Design the forearm between the elbow and the wrist's roll reducer of a hanging robot; three concentric drive shafts, 51 mm across outside, run along its axis. Distances count from the elbow's face, which has a 180 mm pilot bore 6 mm deep and M12 threads, mostly on a 244 mm circle. On the upper arm's side nothing may stand more than 112 mm from the axis at this joint. The reducer bolts on at 930 mm, with a 210 mm pilot and sixteen M8 on a 257 mm circle. Hose equipment needs M10 holes at 160, 330 and 662 mm, 94 mm off the axis, and M6 holes on one flank at 160 and 485 mm. At rest the wrist and load put 5.5 kN and 3 kN m on the reducer's face, and jerks reach 2.5 times that. Its weight loads the elbow drive. 400 a year.

A round tube suits a load that comes from any side, and weight matters here, so I cast it in aluminium A356-T6 round one long core. The tube is 172 mm outside with an 11 mm wall. Where it is slimmest near the root, the moment is 3 + 5.5 × 0.81 = 7.5 kN m. That gives 35 MPa at rest and about 90 MPa in a jerk.

Both ends flare to 278 mm for their bolt circles. The root flange is 26 mm thick and cut flat 111 mm from the axis, which costs three screws of the ring. The hanging load pulls just that side open, so two screws sit farther in on the flat, making fifteen M12 in all.

Cast pads carry the hose equipment, so only small faces are milled. A tapped drain in the side of the front flare lets grease out when the forearm points down; with the forearm level, it lies too high.

The part in build123d (millimetres):

```python
"""Forearm. x runs along its axis towards the wrist, and the elbow's face lies at x = -5. -z is the upper arm's side, which is on top when the forearm is level."""

import math
from collections import namedtuple
from functools import cache
from build123d import *

X, Y, Z = (1, 0, 0), (0, 1, 0), (0, 0, 1)
NX = (-1, 0, 0)
NY = (0, -1, 0)
Seat = namedtuple("Seat", "name at way d depth island lead", defaults=(0, False))  # round face, recess or bore; island: a spigot left standing; lead: its chamfer, in LEADs
Flat = namedtuple("Flat", "name at way across along depth")  # oblong face
Back = namedtuple("Back", "name at way d depth island")  # the hidden side of a flange
Lobed = namedtuple("Lobed", "name at way lobes depth")  # a polygon shaft end
Holes = namedtuple("Holes", "name at way d depth tapped through sunk fine", defaults=(False, False, 0, 0))  # sunk: depth of the counterbore; fine: pitch of a fine thread
DRAFT, STOCK = 1, 3  # sand castings: degrees, and machining stock
LEAD = 1
SPIGOT_PLAY = 0.2
SLIDE = 0.012
MILL_R = 8  # corner of a milled pocket
PITCH = {4: 0.7, 5: 0.8, 6: 1, 8: 1.25, 10: 1.5, 12: 1.75, 16: 2, 20: 2.5}
TAP_DRILL = {4: 3.3, 5: 4.2, 6: 5, 8: 6.8, 10: 8.5, 12: 10.2, 16: 14, 20: 17.5}
CLEAR = {4: 4.5, 5: 5.5, 6: 6.6, 8: 9, 10: 11, 12: 13.5, 16: 17.5, 20: 22}
COUNTERBORE = {5.5: 10, 6.6: 11, 9: 15, 11: 17.5, 13.5: 20, 17.5: 26, 22: 33}
FOREARM_FACE = -5
ROOT_R, ROOT_FLAT, ROOT_T, ROOT_BOLTS, ROOT_PILOT = 139, 110, 26, 122, 180
ROOT_INNER_SCREWS, ROOT_NECK = [(-50, -97), (50, -97)], 193  # on the flat, which the hanging forearm pulls open
FOREARM_R, FOREARM_WALL, FLARE_R, FOREARM_END = 86, 11, 139, 925
FOREARM_PADS = (155, 325, 657)
GUIDE_Y = 94
GUIDE_SCREWS = [(x, z) for x in (155, 480) for z in (-22, 22)]
J4_PILOT = 210
J4_CASE_BOLTS = 128.5
PAD_Z, PAD_HOLES = FOREARM_R + 8, 40  # the forearm's equipment pads


def facing(at, way):
    """The plane through a point whose normal is one of the axes."""
    return Plane(origin=at, x_dir=Y if way[0] else X, z_dir=way)


def polar(r, angle):
    return r * math.cos(math.radians(angle)), r * math.sin(math.radians(angle))


def ring(at, way, r, count, start=0, skip=()):
    """The points of a bolt circle."""
    return [tuple(facing(at, way).from_local_coords(polar(r, start + 360 * k / count))) for k in range(count) if k not in skip]


def belt(*lobes, inset=0):
    """The outline that runs anticlockwise round circles (u, v, radius); a negative radius is a hollow corner."""
    lobes = [(Vector(u, v), r - inset) for u, v, r in lobes]
    runs, edges = [], []
    for (a, ra), (b, rb) in zip(lobes, lobes[1:] + lobes[:1]):
        along, lean = (b - a).normalized(), (ra - rb) / (b - a).length
        out = along * lean + Vector(along.Y, -along.X) * math.sqrt(1 - lean * lean)
        runs.append((a + out * ra, b + out * rb))
    for (p, q), (following, _) in zip(runs, runs[1:] + runs[:1]):
        edges.append(Edge.make_line(p, q))
        if (following - q).length > 1e-6:
            edges.append(Edge.make_tangent_arc(q, q - p, following))
    return Face(Wire(edges))


def rounded(*corners):
    """A polygon (u, v, corner radius), anticlockwise."""
    lobes = []
    for k, (u, v, r) in enumerate(corners):
        here = Vector(u, v)
        back, ahead = ((Vector(*corners[(k + s) % len(corners)][:2]) - here).normalized() for s in (-1, 1))
        centre = here + (back + ahead) * (r / abs(ahead.cross(back).Z))
        lobes.append((centre.X, centre.Y, math.copysign(r, ahead.cross(back).Z)))
    return belt(*lobes)


def oblong(u0, u1, v0, v1, r):
    return rounded((u0, v0, r), (u1, v0, r), (u1, v1, r), (u0, v1, r))


def disc(u, v, r):
    return Face(Wire.make_circle(r, Plane((u, v, 0))))


def polygon(lobes, grow=0):
    """Three lobes of constant width, one of them on +x. Each centre carries a crest, and the flank opposite."""
    centre, crest = 2 * lobes.rise / (2 - math.sqrt(3)), lobes.d / 2 + lobes.rise
    arcs = [(Vector(*polar(centre * (-1) ** k, 60 * k)), grow + (lobes.d - crest + centre if k % 2 else crest - centre), 60 * k) for k in range(6)]
    return Face(Wire([Edge.make_three_point_arc(*[at + Vector(*polar(r, towards + a)) for a in (-30, 0, 30)]) for at, r, towards in arcs]))


def laid(face, axis, level):
    """An outline across an axis: (u, v) is (y, z) across X, (x, z) across Y and (x, y) across Z."""
    return Pos(Vector(axis) * level) * ({X: Plane.YZ, Y: Plane.XZ, Z: Plane.XY}[axis] * face)


def slab(face, axis, start, end, edge=0, draft=DRAFT):
    """An outline drawn out from start to end, with draft and a rounded far edge."""
    way = Vector(axis) * math.copysign(1, end - start)
    face = laid(face, axis, start)
    with BuildPart() as body:
        extrude(face if face.normal_at().dot(way) > 0 else -face, abs(end - start), dir=way, taper=draft)
        if edge:
            fillet(body.faces().sort_by(Axis((0, 0, 0), way))[-1].edges(), edge)
    return body.part


def prism(face, axis, start, end):
    return slab(face, axis, start, end, draft=0)


def parted(face, axis, low, parting, high, edge=0):
    """An outline drawn out both ways from the parting."""
    return slab(face, axis, parting, low, edge) + slab(face, axis, parting, high, edge)


def spun(corners, axis=Z, at=(0, 0, 0)):
    """A body of revolution from its half section (radius, height, corner radius)."""
    with BuildPart() as body:
        revolve(Plane.XZ * rounded(*[(*c, 0)[:3] for c in corners]), Axis.Z)
    return Location(facing(at, axis)) * Rot(0, 0, 37) * body.part


def rod(d, axis, start, end, u=0, v=0):
    return prism(disc(u, v, d / 2), axis, start, end)


def pitch_of(holes):
    return holes.fine or PITCH[holes.d]


def tap_drill(holes):
    return holes.d - holes.fine if holes.fine else TAP_DRILL[holes.d]


def is_reamed(f):
    return isinstance(f, Holes) and "H7" in f.name


def under_ream(d):
    """The drill that goes before a reamer."""
    return round(d) - (0.3 if d < 13 else 0.5)


def drill_size(holes):
    return tap_drill(holes) if holes.tapped else under_ream(holes.d) if is_reamed(holes) else holes.d


def drill_depth(holes):
    """A blind hole is drilled two pitches past its thread, or a little past the reamer."""
    return holes.depth if holes.through else holes.depth + (2 * pitch_of(holes) if holes.tapped else 2 * is_reamed(holes))


def cutter(f):
    """What a feature takes away, about its own origin."""
    if isinstance(f, Flat):
        return prism(oblong(-f.across / 2, f.across / 2, -f.along / 2, f.along / 2, MILL_R), Z, 0, f.depth)
    if isinstance(f, Lobed):
        return rod(2 * f.lobes.d, Z, 0, f.depth) - prism(polygon(f.lobes, -SLIDE / 2), Z, 0, f.depth)
    r = f.d / 2
    if isinstance(f, Holes):
        core, deep, point = drill_size(f) / 2, drill_depth(f), 0.364 if is_reamed(f) else 0.6
        tip = [(0, -deep)] if f.through else [(0, -deep - point * core), *([(core, -deep), (core, -f.depth)] if core < r else [])]
        mouth = [(r, -f.sunk), (COUNTERBORE[f.d] / 2, -f.sunk), (COUNTERBORE[f.d] / 2, 0)] if f.sunk else [(r, 0)]
        return spun([*tip, (r, -f.depth), *mouth, (0, 0)])
    hub, lead = f.island / 2, isinstance(f, Seat) and f.lead * LEAD
    outer = [(r, f.depth - lead), (r + lead, f.depth)] if lead and not hub else [(r, f.depth)]
    inner = [(hub - lead, f.depth), (hub, f.depth - lead)] if lead and hub else [(hub, f.depth)]
    return spun([(hub, 0), (r, 0), *outer, *inner])


def machine(features):
    """Cuts the features into the part that is being built."""
    for f in features:
        tool = cutter(f)
        add([Location(facing(p, f.way)) * tool for p in f.at], mode=Mode.SUBTRACT)


def cut(*bodies):
    for body in bodies:
        add(body, mode=Mode.SUBTRACT)


def keep(body):
    add(body, mode=Mode.INTERSECT)


ROOT_RING, ROOT_PAIR = ring((FOREARM_FACE, 0, 0), X, ROOT_BOLTS, 16, skip=(11, 12, 13)), [(FOREARM_FACE, y, z) for y, z in ROOT_INNER_SCREWS]  # from the forearm's axis
ROOT_SCREWS = ROOT_RING + ROOT_PAIR
FOREARM_DRAIN = (884, 11 - FLARE_R, 0)


@cache
def forearm_skin():
    face, r = FOREARM_FACE + ROOT_T + STOCK, FOREARM_R
    with BuildPart() as forearm:
        add(spun([(0, -30), (ROOT_R, -30), (ROOT_R, face), (r + 7, face + 4, 8), (r + 5, 78, 20), (r + 9, 92, 8), (r, 112, 30), (r, 762, 20), (r + 4, 778, 12), (r + 1, 796, 20), (r + 2, 816, 20),
                  (FLARE_R, 884, 24), (FLARE_R, FOREARM_END + 20), (0, FOREARM_END + 20)], X))
        keep(parted(rounded((FOREARM_FACE - 10, -ROOT_FLAT - 1, 4), (60, -ROOT_FLAT - 1, 8), (60, -200, 8), (FOREARM_END + 5.5, -200, 8), (FOREARM_END + 5.5, 200, 8), (FOREARM_FACE - 10, 200, 8)), Y, -160, 0, 160))
        add([parted(oblong(x - 17, x + 17, 40, r + 11, 9), Y, -58, 0, 58, 7) for x in FOREARM_PADS])
        add([slab(oblong(x - 17, x + 17, -39, 39, 14), Y, 60, GUIDE_Y + STOCK, draft=3) for x in {x for x, _ in GUIDE_SCREWS}])
    return forearm.part


def forearm_rooms():
    r = FOREARM_R - FOREARM_WALL
    return [spun([(0, -80), (r, -80), (r, 826, 30), (J4_PILOT / 2 - STOCK, 866, 20), (J4_PILOT / 2 - STOCK, FOREARM_END + 70), (0, FOREARM_END + 70)], X)]


FOREARM_CUTS = [
    Seat("spigot face", [(FOREARM_FACE - 5, 0, 0)], NX, 310, 10),
    Seat("root face and spigot", [(FOREARM_FACE, 0, 0)], NX, 310, 5, ROOT_PILOT - SPIGOT_PLAY, True),
    Back("screw face", [(FOREARM_FACE + ROOT_T, 0, 0)], X, 300, 10, ROOT_NECK),
    Seat("reducer face", [(FOREARM_END, 0, 0)], X, 300, 10),
    Seat("reducer pilot H7", [(FOREARM_END - 10, 0, 0)], X, J4_PILOT, 10, lead=True),
    Flat("equipment pads", [(x, 0, PAD_Z) for x in FOREARM_PADS], Z, 50, 140, 6),
    Flat("guide pads", [(x, GUIDE_Y, 0) for x in sorted({x for x, _ in GUIDE_SCREWS})], Y, 50, 100, 6),
    Seat("drain spot face", [FOREARM_DRAIN], NY, 24, 14),
    Holes("root screws", ROOT_SCREWS, NX, CLEAR[12], ROOT_T, through=True),
    Holes("reducer screws", ring((FOREARM_END, 0, 0), X, J4_CASE_BOLTS, 16), X, 8, 22, True),
    Holes("equipment holes", [(x, y, PAD_Z) for x in FOREARM_PADS for y in (-PAD_HOLES, PAD_HOLES)], Z, 10, 15, True),
    Holes("guide screws", [(x, GUIDE_Y, z) for x, z in GUIDE_SCREWS], Y, 6, 12, True),
    Holes("drain", [FOREARM_DRAIN], NY, 10, 28, True, True),
]

with BuildPart() as forearm:
    add(forearm_skin())
    cut(*forearm_rooms())
    machine(FOREARM_CUTS)

result = forearm.part
```
